A robot shows its state by a band of light round the tool end, which must also keep dust and splashes out. Datum: tool axis, z = 0 on the tool flange's shoulder.

- Gap to fill: 4.5 mm high, between two flat aluminium faces that reach from Ø74 to Ø80. Eight screws pull them together to a stop.
- Behind the gap is an Ø74 neck with eight windows, 45° apart, each 12 mm wide and open from z = −2.2 to 4.
- Lamps: eight, one in line with each window, about 27 mm from the axis and 2 to 3 mm up, shining outward.
- The light should look even from all sides, not like eight dots.
- Nothing may stand out far enough to catch.
- IP54, 0 to 45 °C; wiped with cleaners.
- 1,000 a year.

The ring has to carry light and seal, so I mould it in translucent silicone, which does both in one piece.

It is 5.3 mm high when free and is squeezed to 4.5 mm by the tool screws. That is 15%, enough to press on both faces all round. Silicone keeps its volume, so it has to bulge. I make the outside Ø79.4, 0.3 mm inside the metal all round, to give it room. That takes up most of the bulge: the outside moves out by 0.46 mm on average and ends 0.16 mm proud of the metal, about 0.4 mm at mid-height. It is a soft, round swell, on which nothing catches.

The lamps sit about 10 mm inside the band. Tongues on the ring could reach in through the windows and lead their light outward, but it would not look even. The band is only 2.7 mm thick, so the light of a 10 mm tongue would spread to about 15 mm where it leaves, out of 31 mm from one lamp to the next: eight bright patches. So the ring is a plain band, lit from right behind by an unbroken LED strip round the neck. The mould is polished at the ring's bore, so that light enters well, and textured at the outside, so that it scatters.

This asks something of two neighbours. I ask the designer of the tool body for a groove round the neck, 1.5 mm deep from z = 0.5 to 4; it leaves 1 mm of metal outside the screws' threads. I ask the designer of the tool board to replace the eight lamps with the strip: chip-on-board, 480 chips to the metre, 3 mm wide, at most 1.5 mm thick with its tape, and ordered 222 mm long. The groove's floor is 223 mm round, so the strip's ends all but meet; they belong at a window, where the leads go in. The chips are 2.1 mm apart and the band spreads their light by about 2.5 mm to each side, so it runs together.

The part in build123d (millimetres):

```python
"""Light ring. Translucent silicone, frosted outside and drawn free; squeezed by 15% it seals the tool end. An LED strip round the neck lights it from behind.
z = 0 on the ring's underside, which lies on the tool flange's shoulder. LIGHT_TOP and LIGHT_BOTTOM count from another datum; only their difference, the gap, is used."""

from math import dist
from build123d import *

class Small:
    """Sizes of the arm's small joints; the ring uses only radius."""
    name = "Small"
    radius, length, port_z, port_x, trim_width = 40, 101, 52, 50, 8
    wall, skirt_r, port_ring, web, web_r, web_hole, web_dowel = 3, 37.5, 8, (37, 41), 32.5, 3.4, 4
    lugs, lug_angle, lug_r, peg_r = 4, 45, 34.8, 34.4
    bolts, bolt, bolt_length, bolt_r, bolt_z, dowel = 8, 3, 8, 33, 3.5, 3
    spigot_r, spigot, rim_r, rim, hub_r, hub_z, pilot_r = 28, 2, 36.5, 3.5, 19, 4.5, 7  # output flange
    hub_bolt, hub_bolt_length, hub_bolt_r, hub_bolt_z = 3, 20, 11, 1
    tube_r, tube_bore_r, tube_bearing, tube_seal = 5, 4, (10, 15, 4), (10, 14, 3)
    gear_r, spline_z, gear_end, teeth_z, ring_r, cup_r, boss_r, boss_end = 30, 15.5, 28, 23, 24, 21.2, 13.6, 21  # CSD-17 short cup set
    race_r, race_z, roller, ring_z = 21, 10.5, 3, 13.5  # output bearing
    gear_bolts, gear_bolt_length, gear_bolt_r, gear_bolt_grip = 8, 25, 27, 4.5
    screw, cam_screw_length, cam_screw_r, plate_screw_length, brake_screw_length = 2, 4, 10, 6, 8
    carrier_r, lobe_r, lobe_z, motor_z, carrier_end, gap_width, gap_angle = 29, 35.4, 26, 36, 56, 9, 16
    shaft_z, shaft_bore_r, rotor_seat_r, flat = 25.5, 5.9, 9, 0.5
    front_bearing, rear_bearing, shaft_seal = (25, 32, 4), (15, 24, 5), (25, 30, 3)
    clip, clip_groove, clip_back, clip_lug, clip_eye = 1, 14.3, 2.2, 2.2, 1.3  # AV 15 in a DIN 471 groove: its inverted lugs clear the rear bearing's outer ring
    stator_r, rotor_r, stack, winding, winding_r = 25, 16, 9, 3.5, 23.5
    plate_end, plate_screw_r, post_r, lead_r = 58.5, 27, 22.8, 22
    brake_r, brake_end, brake_screw_r, brake_recess, brake_torque = 19.5, 67.5, 16.8, 22.3, 0.3
    code_r, board_r, tie_angle = 14, 31, -18
    plugs = {"J1": ("XH5", 11.8, -10, 10), "J2": ("XH7", 25.3, 35), "J3": ("GH5", 17.4, 45), "J4": ("GH5", 22.5, -36.5), "J5": ("XH3", 24.5, 180),
             "J6": ("SH2", 26, 205), "J7": ("PH2", 26, 98), "J8": ("SH4", 26, 73), "J9": ("SH5", 26, 278)}  # housing, radius and angle
    rated, peak, motor_watts, brake_watts = 16, 28, 100, 4  # the motor gives 0.32 N m x 100 x 65%; the gear is rated 16 N m, and bears 37 at peaks


LIGHT_TOP = -13.5
LIGHT_BOTTOM = -18
LIGHT_SQUEEZE, LIGHT_BULGE = 0.4, 0.3  # at each face of the light ring, and at its outside
TOOL_NECK_R = 37


def chamfered(points):
    """The corners of an outline; a third number breaks that corner by so much."""
    out = []
    for k, (r, z, *size) in enumerate(points):
        if not size:
            out.append((r, z))
            continue
        for other in (points[k - 1], points[(k + 1) % len(points)]):
            share = size[0] / dist((r, z), other[:2])
            out.append((r + (other[0] - r) * share, z + (other[1] - z) * share))
    return out


def half_section(points, rounds=(), plane=Plane.XZ):
    """A sketch of (radius, z) corners to revolve; rounds pairs a corner's number with its radius."""
    with BuildSketch(plane) as section:
        with BuildLine():
            Polyline(*chamfered(points), close=True)
        make_face()
        for corner, radius in rounds:
            fillet(section.vertices().sort_by_distance((*points[corner][:2], 0))[0], radius)
    return section.sketch


def band(inner, outer, start, end):
    return half_section([(inner, start), (outer, start), (outer, end), (inner, end)])


with BuildPart() as part:
    revolve(band(TOOL_NECK_R, Small.radius - LIGHT_BULGE, 0, LIGHT_TOP - LIGHT_BOTTOM + 2 * LIGHT_SQUEEZE))

result = part.part
```
